Job: close the top of a robot arm's turntable, clamp the bearing's inner race and carry the fork that holds the arm.

Measured from the turning axis:
- Inner race below: 50 mm bore, 55 mm outside. A hub inside it ends 0.2 mm below the race's top and has M2 threads at x ±16.5, y ±14.
- A fixed ring of 60 mm bore surrounds this part at the same level.
- The fork's foot above covers x ±11, y ±20.5 and is held by four M3 screws at x ±5, y ±6. Their nuts hang in a pocket in the hub.

The arm tilts the joint with up to 1.4 N m about y and turns it with 1.47 N m. A technician should be able to lift the arm off here without taking the fork apart. We build 3,000 a year.

Everything this part touches is flat, so it is a flat disc of 2 mm 5052 aluminium, finished in one laser cut and anodised.

At 55 mm diameter it covers the whole face of the inner race and stays 2.5 mm clear of the fixed ring. It rests on the race alone, because the hub stops 0.2 mm short, and the four M2 screws therefore clamp the bearing.

The M2 heads lie 3.5 mm outside the fork's foot. Undoing these four screws frees the arm with fork and cap together.

Tilt puts about 70 N on each M3 screw, 1.4 N m over two screws at 10 mm spacing, and about 21 N on each M2. The holes are a close 2.2 and 3.2 mm, since they also locate the fork over the axis.

The part in build123d (millimetres):

```python
"""Turntable cap."""

from build123d import *

SHEET = 2
CLOSE = {2: 2.2, 3: 3.2}  # ISO 273 fine, where the screws locate a link
BOLTS = [(x, y) for x in (-5, 5) for y in (-6, 6)]  # where one bracket is screwed to the next
CAP_D = 55
CAP_SCREWS = [(x, y) for x in (-16.5, 16.5) for y in (-14, 14)]


def holes(points, d):
    with BuildSketch() as s:
        with Locations(*points):
            Circle(d / 2)
    return s.sketch


with BuildPart() as p:
    with BuildSketch():
        Circle(CAP_D / 2)
        add(holes(CAP_SCREWS, CLOSE[2]) + holes(BOLTS, CLOSE[3]), mode=Mode.SUBTRACT)
    extrude(amount=SHEET)

result = p.part
```
